In a walking robot, a gear on one side of a frame drives a leg on the other side through this crank. Take z along the gear's axis, from the frame's middle plane toward the leg. The frame has a 7.2 mm bearing that ends at z = 6.

Inside it, the gear's journal ends at z = 1 with a key that reaches to 4.8: 4.8 mm across, with three flats 1.7 mm from the axis. The middle flat faces the gear's own crank pin, and there is a 1.6 mm screw hole down the centre. The leg's rod has a 5 mm eye from z = 9.4 to 13.1. It must run 4.5 mm off the axis, exactly opposite the gear's pin, under a cap that bears at z = 13.7 and takes a 2 mm screw. A held leg puts 0.265 N m on the crank. 40,000 a year.

Phase is what matters here: a crank fitted the wrong way would make both legs step together. The socket copies the key's three flats, turned by half a turn, so it fits one way only.

Moulded acetal gives a smooth 7 mm journal that runs in the frame, and a 4.8 mm pin for the rod, in one piece. The web between them is 3.1 mm thick and clears the frame by 0.2 mm.

With the rod's push square to the crank, a stall puts 0.265 N m / 4.5 mm = 59 N on the pin. Acting 1.95 mm above the web, that bends it to about 11 MPa. The key's flats see a mean pressure near 12 MPa over their 3.8 mm length.

A screw through the centre pulls the crank onto the gear, with its head sunk 2 mm so that the rod passes over it. The pin ends at z = 13.7; the cap bottoms there and leaves the rod free.

The part in CadQuery (millimetres):

```python
"""Inner crank."""

import math
import cadquery as cq

DRAFT = 1.0
PILOT_2, CLEAR_2, SINK_2 = 1.6, 2.3, 4.3  # pilot, clearance and head room of a 2 mm screw
CRANK_R = 4.5
FRAME_DEEP = 6
JOURNAL_D, JOURNAL_SPLIT, KEY_D, KEY_FLAT, KEY_L = 7, 1, 4.8, 1.7, 3.8
LINK_T = 2.5
GAP = 0.2
FLOAT = 0.1
HUB = 1.2
LOWER_Z = 6.8  # the layer of the lower rockers
ROD_Z = LOWER_Z + LINK_T + FLOAT  # the layer of rods and upper rockers
LEG_Z = ROD_Z + LINK_T + FLOAT
HUB_END = LEG_Z + HUB
CAP_POST_D = 4.8
CAP_SEAT = 0.5


def key(length, grow=0.0):
    """Keys an inner crank to its gear, one way only: three flats, the middle one facing the gear's own pin."""
    flat = KEY_FLAT + grow
    flats = cq.Workplane("XY").center(flat - KEY_D, 0).rect(2 * KEY_D, 2 * flat).extrude(length)
    return cq.Workplane("XY").circle(KEY_D / 2 + grow).extrude(length).intersect(flats)


def post(low, high, d):
    """A pivot post with draft and a lead-in; a screw or a screwed cap bottoms on its end and leaves the link free."""
    tip = d / 2 - (high - low) * 0.01
    return (
        cq.Workplane("XZ")
        .polyline([(0, low), (d / 2, low), (tip, high - 0.3), (tip - 0.3, high), (0, high)])
        .close()
        .revolve(360, (0, 0), (0, 1))
    )


def make_inner_crank():
    back = FRAME_DEEP + GAP
    web = cq.Sketch().circle(5).push([(CRANK_R, 0)]).circle(4).reset().clean()
    journal = (
        cq.Workplane("XY", origin=(0, 0, JOURNAL_SPLIT))
        .circle(JOURNAL_D / 2)
        .extrude(back - JOURNAL_SPLIT)
        .faces("<Z")
        .edges()
        .chamfer(0.3)
    )
    socket = key(KEY_L + GAP, 0.05).rotate((0, 0, 0), (0, 0, 1), 180).translate((0, 0, JOURNAL_SPLIT))
    return (
        cq.Workplane("XY", origin=(0, 0, back))
        .placeSketch(web)
        .extrude(ROD_Z - FLOAT - back, taper=DRAFT)
        .union(journal)
        .cut(socket)
        .faces(">Z")
        .workplane(origin=(0, 0, 0))
        .cboreHole(CLEAR_2, SINK_2 - 0.2, 2)
        .union(post(ROD_Z - FLOAT, HUB_END + CAP_SEAT, CAP_POST_D).translate((CRANK_R, 0, 0)))
        .cut(rounds([(CRANK_R, 0)], PILOT_2, HUB_END + CAP_SEAT, back, 0.5))
    )


def rounds(places, d, low, high, angle=0.7):
    """Posts or core pins of diameter d at low, tapering by angle toward high."""
    length = abs(high - low)
    cone = cq.Solid.makeCone(
        d / 2,
        d / 2 - length * math.tan(math.radians(angle)),
        length,
        cq.Vector(0, 0, low),
        cq.Vector(0, 0, high - low),
    )
    return cq.Workplane("XY").pushPoints(places).eachpoint(lambda loc: cone.moved(loc), combine=True)


result = make_inner_crank()
```
